- Holds a depth camera under the top cap of an indoor robot, aimed at the floor ahead.
- Datum: midway between two M3 threads in the frame's top plate, 36 mm apart across the robot, on the plate's upper face.
- Camera: 60 mm wide, 17 high, 25 g. The centre of its back lies 34 mm ahead of the datum and 40 mm up, and it looks 25 degrees below level. It has M3 threads 22.5 mm to each side of that centre.
- Its USB plug enters at the middle of the back and needs a 12 mm opening.
- The cap leaves 52 mm above the plate.
- Load: a careless push of 20 N on the camera during service must not change its aim.
- 3,000 a year.

One bend does the whole job. A foot lies on the plate, and from it a back rises forward at 65 degrees to the plate, so a camera screwed flat against it looks 25 degrees down. The angle comes from the press brake and needs no adjustment.

The strip is 58 mm wide, just hidden behind the 60 mm camera. Its top edge ends level with the camera's, under 49 mm above the plate, so the cap closes over it.

A push of 20 N about 47 mm up gives 0.9 N m. In 2 mm steel that is 24 MPa, far from a lasting bend.

A 12 mm hole in the middle lets the USB plug through. The four screw holes are 3.4 mm for M3.

The bracket is laser cut, bent and zinc plated. The corners at both ends are rounded to R3 for the hands that work there.

CAD program (build123d, mm):

```python
"""Camera bracket. The robot's front is toward -Y, and the brief's datum lies at (0, -138, 0)."""

import math
from build123d import *

PLATE_T, THIN_T = 3, 2
DECK_Z, WAIST_Z, SHELF_Z, ROOF_Z, HEAD_Z = 227, 297, 475, 838, 879
DECK_TOP, WAIST_TOP, SHELF_TOP, ROOF_TOP, HEAD_TOP = (z + PLATE_T for z in (DECK_Z, WAIST_Z, SHELF_Z, ROOF_Z, HEAD_Z))
CLEAR = {2: 2.4, 3: 3.4, 4: 4.5, 6: 6.6, 10: 10.5}  # clearance holes, ISO 273


def two(x, y):
    return [(-x, y), (x, y)]


def slope(degrees):
    return math.tan(math.radians(degrees))


def holes(d, places, z=0, depth=40):
    with Locations(*[(x, y, z) for x, y in places]):
        Cylinder(d / 2, depth, mode=Mode.SUBTRACT)


CAMERA, CAMERA_HOLES, CAMERA_TILT, CAMERA_PLUG_D = (60, 17, 11), two(22.5, 0), 25, 12  # over the robot's front edge it sees the floor from 0.85 m ahead of the robot
CAMERA_BACK = Location((0, -172, 922), (90 + CAMERA_TILT, 0, 0))
CAMERA_FEET, CAMERA_BRACKET_W = two(18, -138), 58


def bent(plane, points, t, width):
    """A strip along the points of its middle line, bent to an inside radius of one thickness."""
    with BuildPart() as strip:
        with BuildSketch(plane):
            with BuildLine():
                FilletPolyline(*points, radius=1.5 * t)
            trace(line_width=t)
        extrude(amount=width / 2, both=True)
    return strip.part.clean()


def pierce(face, d, places):
    with Locations(*[face.location * Pos(x, y) for x, y in places]):
        Cylinder(d / 2, 3 * PLATE_T, mode=Mode.SUBTRACT)


t, back = THIN_T, Plane(Pos(0, 0, -HEAD_TOP) * CAMERA_BACK).offset(-THIN_T / 2)
_, top_y, top_z = back.origin + back.y_dir * CAMERA[1] / 2
with BuildPart() as bracket:
    add(bent(Plane.YZ, [(CAMERA_FEET[0][1] + 8, t / 2), (top_y + (top_z - t / 2) * slope(CAMERA_TILT), t / 2), (top_y, top_z)], t, CAMERA_BRACKET_W))
    ends = bracket.edges().filter_by(GeomType.LINE).filter_by(lambda e: abs(e.length - t) < 0.01).sort_by(Axis.Y)
    fillet(ends[:2] + ends[-2:], 3)
    pierce(back, CLEAR[3], CAMERA_HOLES)
    pierce(back, CAMERA_PLUG_D, [(0, 0)])
    holes(CLEAR[3], CAMERA_FEET, 0, 3 * t)

result = bracket.part
```
